Rubber tracks on a field robot need end wheels, running in pairs inside the belt. The wheel must be 240 mm in diameter where the belt wraps it. Measured from the belt's middle, guide lugs end at 74 mm and the belt at 140; the wheel's middle lies at 98. It turns on a sealed double-row bearing, 25 x 52 x 20.6, centred in the wheel, with C3 internal play. Speed is about 210 rpm. On a ridge one wheel takes 3.7 kN, and in a skid turn the lugs push its rim sideways, tilting it with 125 N m. Soil, water and stones get everywhere, and the wheel may reach 70 °C. Quantity: 80 a year.

The tilting load decides the section: the web must be stiff and the bearing must not creep.

The wheel is turned from 6061-T6 bar, drilled, and anodised black against wet soil. It is 44 mm wide, so its inner face stands at 76 mm, 2 mm clear of the lugs. The rim is 18 mm thick. The web behind it is 29 mm thick, which holds the bearing over its full width.

Aluminium grows more than the steel ring as it warms. The seat is therefore bored 0.035 mm under 52, to grip still at 70 °C; the bearing's C3 play allows for that squeeze. On one side the ring stands against a shoulder with a 48 mm bore, and on the other a circlip groove of 55 mm keeps it in.

Five 25 mm holes on a 116 mm circle lighten the web and let soil through.

CAD program (FreeCAD, mm):

```python
"""Idler. z = 0 is the wheel's middle, 98 mm from the belt's; +z points away from the belt's middle, so the bearing's shoulder lies on the lugs' side."""

import math
import FreeCAD as App
import Part
from FreeCAD import Vector

BORE_CLIP = {40: (42.5, 1.85, 1.75), 52: (55, 2.15, 2)}  # DIN 472, by bore: groove, its width, thickness
BEARING = {"3205": (25, 52, 20.6), "DU5090": (50, 90, 40), "3210": (50, 90, 30.2), "5203": (16.3, 40, 44)}  # bore, outside, width
ALLOY_PRESS = 0.035
IDLER_R = 120
WHEEL_WIDTH = 44
IDLER_HOLE = 25


def polar(radius, degrees):
    return radius * math.cos(math.radians(degrees)), radius * math.sin(math.radians(degrees))


def circle_of(diameter, count, start=0):
    return [polar(diameter / 2, start + 360 * k / count) for k in range(count)]


def spin(profile):
    """Revolves a profile of points in the XZ plane about the z axis."""
    face = Part.Face(Part.makePolygon(profile + profile[:1]))
    return face.revolve(Vector(0, 0, 0), Vector(0, 0, 1), 360)


def turn(outside, bore, edge=0.5):
    """A turned body from steps (diameter, from, to), with its outer corners chamfered."""
    ring = [Vector(d / 2, 0, z) for d, *span in outside for z in span]
    ring += [Vector(d / 2, 0, z) for d, *span in bore for z in span][::-1]
    profile = []
    for before, at, after in zip(ring[-1:] + ring, ring, ring[1:] + ring[:1]):
        a, b = before - at, after - at
        if a.cross(b).y > 0 and min(a.Length, b.Length) > 2.4 * edge:
            profile += [at + way * (edge / way.Length) for way in (a, b)]
        else:
            profile.append(at)
    return spin(profile)


def drill(body, d, points, start=-400, end=400):
    return body.cut([Part.makeCylinder(d / 2, end - start, Vector(x, y, start)) for x, y in points])


def track_wheel(radius):
    """Its double-row bearing takes the side thrust of the belt's guide lugs, 125 N m in a turn; it lies between a shoulder and a circlip."""
    half, rim, (_, seat, width) = WHEEL_WIDTH / 2, 2 * radius - 36, BEARING["3205"]
    end, (groove, slot, _) = width / 2, BORE_CLIP[seat]
    return turn([(2 * radius, -half, half)], [(rim, -half, -14), (48, -14, -end), (seat - ALLOY_PRESS, -end, end), (groove, end, end + slot), (seat - ALLOY_PRESS, end + slot, 15), (rim - 32, 15, 18), (rim, 18, half)], 1)


part = track_wheel(IDLER_R)
part = drill(part, IDLER_HOLE, circle_of(116, 5, 70))

result = part
Part.show(result)
```
